This piece joins one tubular handle of a bolt cutter to a jaw tail and to the other handle. With the centre bolt as datum and x toward the grips, the jaw's tail bolt is at (-5.5, -26.5); both have 7.9 mm journals, with 16.6 mm between bolt head and washer. An 8 mm jaw tail reaching 9.3 mm behind its bolt and an 8 mm eye of 9.2 mm radius swing on them. The tube starts at (54.5, -26.5), splayed 5 degrees outward, with a flat-oval bore 18.4 x 9 mm and 35 mm deep, and must be secured without welding; a hand pushes 400 N at 215 mm along it, the jaw returns 5.2 kN, and a stop face on the other handle, at y = 0 from x = 40 to 48, must be met after 2 degrees of further closing. The maker needs 50,000 a year for outdoor use.

Fork, arm and shank in one piece avoid a weld, so I drop forge the head in C45, toughen it to 30 HRC and powder coat it. The bores are plugged and the shank is masked for this: even a 0.06 mm coat would narrow an 8 mm bore to 7.88 mm, too tight for the 7.9 mm journals, and the shank has no room for one in the tube.

The fork is 16.3 mm wide, which leaves 0.3 mm of float on the bolts. An 8.3 mm slot leaves two 4 mm cheeks. Its floor lies 11 mm behind the line of the two bolts and leans 12 degrees to follow it, so both eyes turn clear. Slot and 8 mm bores are cut in one set-up to keep the cheeks in line.

Behind the fork, a 7 mm web about 23 mm deep carries the hand's moment: 400 N x 253 mm = 101 N·m at its front end, or about 170 MPa. A 15 mm thick rib runs along it to the shank.

The shank fills the tube's bore. A hollow 2 mm deep in one face takes a dent pressed into the tube. The stop lug's face stands at y = -1.6, and 1.6 mm at a radius of 44 mm is the 2 degrees asked for.

The part in FreeCAD (millimetres):

```python
"""Plain head."""

import math

import FreeCAD as App
import Part
from FreeCAD import Vector

TAIL_X, TAIL_Y = 77.5, 26.5
CENTRE_X = 83
SPLAY = 5  # of each handle
DRAFT, EDGE_R, BLEND, RIB_SLOPE = 5, 1, 1.5, 25
CHEEK_T = 4
SLOT_W = 8.3
FORK_T = SLOT_W + 2 * CHEEK_T
JOINT_HOLE = 8
BOSS_R = 9.2
MOUTH = (54.5, 26.5)  # where a tube meets its head
PLAIN_T, WEB_T = 15, 7
PLAIN_TAIL = (TAIL_X - CENTRE_X, -TAIL_Y)
PLAIN = [(0, 0, 0), (-5.2, -7, 6), (-5.2, -18, 6), (0, -33.2, 10), (11, -32.7, 20), (53.6, -37, 2), (55.4, -16.5, 2),
         (49.6, -14.5, 5), (48.4, -1.6, 1.5), (39.9, -1.6, 1.5), (39.9, -12.5, 7), (8.7, -10, 7), (8.7, -1, 4)]
PLAIN_RIB = [(-20, 15, 4), (-20, -45, 4), (12.5, -45, 4), (13.5, -28.2, 1.5), (45.8, -31, 1.5), (46.2, -35.5, 3.5),
             (65, -37.2, 3.5), (66.5, -19.3, 3.5), (48.3, -17.7, 3.5), (47.6, -23.2, 2), (15.3, -20.3, 2), (15.3, 15, 4)]
FORK_FLOOR, FORK_LEAN = 11, 12  # the slot's floor lies behind the line of the two bolts
TUBE_W = 22.4
TUBE_H = 13
TUBE_WALL, SHANK_L, DENT_AT, DENT_R, DENT_DEPTH = 2, 35, 17, 8, 2

ORIGIN, Z_AXIS = Vector(0, 0, 0), Vector(0, 0, 1)


def outline(corners, eyes=()):
    """A polygon with rounded corners, blended into round eyes (centre, radius)."""
    # Counterclockwise list of (point, centre, turn): an arc about the centre
    # starts at the point, to the left (1) or right (-1), or a straight line (0)
    path = []
    for i, (x, y, radius) in enumerate(corners):
        if not radius:
            continue
        corner = Vector(x, y, 0)
        before = Vector(*corners[i - 1][:2], 0)
        after = Vector(*corners[(i + 1) % len(corners)][:2], 0)
        way_in = (corner - before).normalize()
        way_out = (after - corner).normalize()
        eye = next((e for e in eyes if (corner - Vector(*e[0], 0)).Length < e[1]), None)
        if eye:
            hub, eye_r = Vector(*eye[0], 0), eye[1]
            leaving = (after - hub).Length > eye_r
            travel = way_out if leaving else way_in
            outward = Vector(travel.y, -travel.x, 0)
            offset = (corner - hub).dot(outward) + radius
            reach = math.sqrt((eye_r + radius) ** 2 - offset ** 2)
            centre = hub + outward * offset + travel * (reach if leaving else -reach)
            on_eye = hub + (centre - hub) * (eye_r / (eye_r + radius))
            on_line = centre - outward * radius
            if leaving:
                path += [(on_eye, centre, -1), (on_line, None, 0)]
            else:
                path += [(on_line, centre, -1), (on_eye, hub, 1)]
        else:
            turn = 1 if way_in.cross(way_out).z > 0 else -1
            setback = radius * math.tan(way_in.getAngle(way_out) / 2)
            start = corner - way_in * setback
            centre = start + Vector(-way_in.y, way_in.x, 0) * (radius * turn)
            path += [(start, centre, turn), (corner + way_out * setback, None, 0)]
    return path


def drafted(path, height, slope=DRAFT, edge=0):
    """A pad whose sides lean in, with a rounded top edge."""
    inset = height * math.tan(math.radians(slope))
    tops = []
    for i, (point, centre, turn) in enumerate(path):
        if not turn:  # a line is tangent to the arc before it
            centre, turn = path[i - 1][1:]
        inward = (centre - point).normalize() * turn
        tops.append(point + inward * inset + Vector(0, 0, height))

    sides = []
    for i, (point, centre, turn) in enumerate(path):
        j = (i + 1) % len(path)
        end = path[j][0]
        if turn:
            a, b = point - centre, end - centre
            sweep = math.degrees(math.atan2(a.cross(b).z * turn, a.dot(b))) % 360
            sides.append(Part.makeLine(point, tops[i]).revolve(centre, Vector(0, 0, turn), sweep))
        else:
            sides.append(Part.Face(Part.makePolygon([point, end, tops[j], tops[i], point])))

    side_edges = [e for side in sides for e in side.Edges]
    bottom = Part.Face(Part.Wire([e for e in side_edges if e.BoundBox.ZMax < 0.01]))
    top = Part.Face(Part.Wire([e for e in side_edges if e.BoundBox.ZMin > height - 0.01]))
    pad = Part.Solid(Part.Shell(sides + [bottom, top]))
    if edge:
        pad = pad.makeFillet(edge, [e for e in pad.Edges if e.BoundBox.ZMin > height - 0.01])
    return pad


def at_mouth(part):
    """Where a tube meets its head, x along the tube."""
    return part.rotated(ORIGIN, Z_AXIS, -SPLAY).translated(Vector(MOUTH[0], -MOUTH[1], 0))


def dent(radius):
    return Part.makeSphere(radius, Vector(DENT_AT, 0, DENT_DEPTH - DENT_R - TUBE_H / 2), Vector(0, 1, 0))


def half_shank():
    # Fills the tube's mouth
    lean = TUBE_H / 2 * math.tan(math.radians(2 * DRAFT))
    corners = [(-2, 0), (SHANK_L, 0), (SHANK_L - lean, TUBE_H / 2), (-2 + lean, TUBE_H / 2), (-2, 0)]
    side_view = Part.Face(Part.makePolygon([Vector(x, -TUBE_W, z) for x, z in corners]))
    side_view = side_view.extrude(Vector(0, 2 * TUBE_W, 0))

    r = TUBE_H / 2 - TUBE_WALL
    y = (TUBE_W - TUBE_H) / 2
    section = Part.Wire([
        Part.makeLine(Vector(-5, -y, -r), Vector(-5, y, -r)),
        Part.Arc(Vector(-5, y, -r), Vector(-5, y + r, 0), Vector(-5, y, r)).toShape(),
        Part.makeLine(Vector(-5, y, r), Vector(-5, -y, r)),
        Part.Arc(Vector(-5, -y, r), Vector(-5, -y - r, 0), Vector(-5, -y, -r)).toShape(),
    ])
    shank = Part.Face(section).extrude(Vector(SHANK_L + 10, 0, 0)).common(side_view)
    end = max(shank.Faces, key=lambda face: face.CenterOfMass.x)
    return shank.makeFillet(2, [e for e in end.Edges if e.CenterOfMass.z > 0.1])


def boss():
    top_r = BOSS_R - FORK_T / 2 * math.tan(math.radians(DRAFT))
    cone = Part.makeCone(BOSS_R, top_r, FORK_T / 2)
    cone = cone.rotated(ORIGIN, Z_AXIS, -35)  # keeps the seam inside the head
    return cone.makeFillet(EDGE_R, [e for e in cone.Edges if e.BoundBox.ZMin > FORK_T / 2 - 0.01])


def plain_forging():
    """A web inside the outline with a blended rib, round bosses and the shank, alike on both faces."""
    bosses = [(0, 0), PLAIN_TAIL]
    web_top = WEB_T / 2
    rib = drafted(outline(PLAIN_RIB), PLAIN_T / 2 - web_top, RIB_SLOPE, BLEND)
    head = Part.makeBox(200, 120, web_top, Vector(-100, -60, 0)).fuse(rib.translated(Vector(0, 0, web_top)))
    rib_foot = App.BoundBox(-90, -55, web_top - 0.2, 90, 55, web_top + 0.2)
    head = head.makeFillet(BLEND, [e for e in head.Edges if rib_foot.isInside(e.BoundBox)])
    head = head.common(drafted(outline(PLAIN, [(at, BOSS_R - 0.3) for at in bosses]), FORK_T / 2))
    rim = [e for face in head.Faces if face.BoundBox.ZMin < 0.1
           for e in face.Edges if e.BoundBox.ZMin > 1]
    head = head.makeFillet(EDGE_R, rim)
    for x, y in bosses:
        head = head.fuse(boss().translated(Vector(x, y, 0)))
    head = head.fuse(at_mouth(half_shank())).removeSplitter()
    head = head.fuse(head.mirror(ORIGIN, Z_AXIS)).removeSplitter()
    return head.cut(at_mouth(dent(DENT_R + TUBE_WALL)))  # the hollow that the tube is dented into


# the fork's slot
slot = Part.makeBox(30, 100, SLOT_W, Vector(FORK_FLOOR - 30, -50, -SLOT_W / 2))
slot = slot.rotated(ORIGIN, Z_AXIS, -FORK_LEAN)
holes = [
    Part.makeCylinder(JOINT_HOLE / 2, 2 * FORK_T, Vector(x, y, -FORK_T))
    for x, y in [(0, 0), PLAIN_TAIL]
]

result = plain_forging().cut(slot)
for hole in holes:
    result = result.cut(hole)
result = result.removeSplitter()
Part.show(result)
```
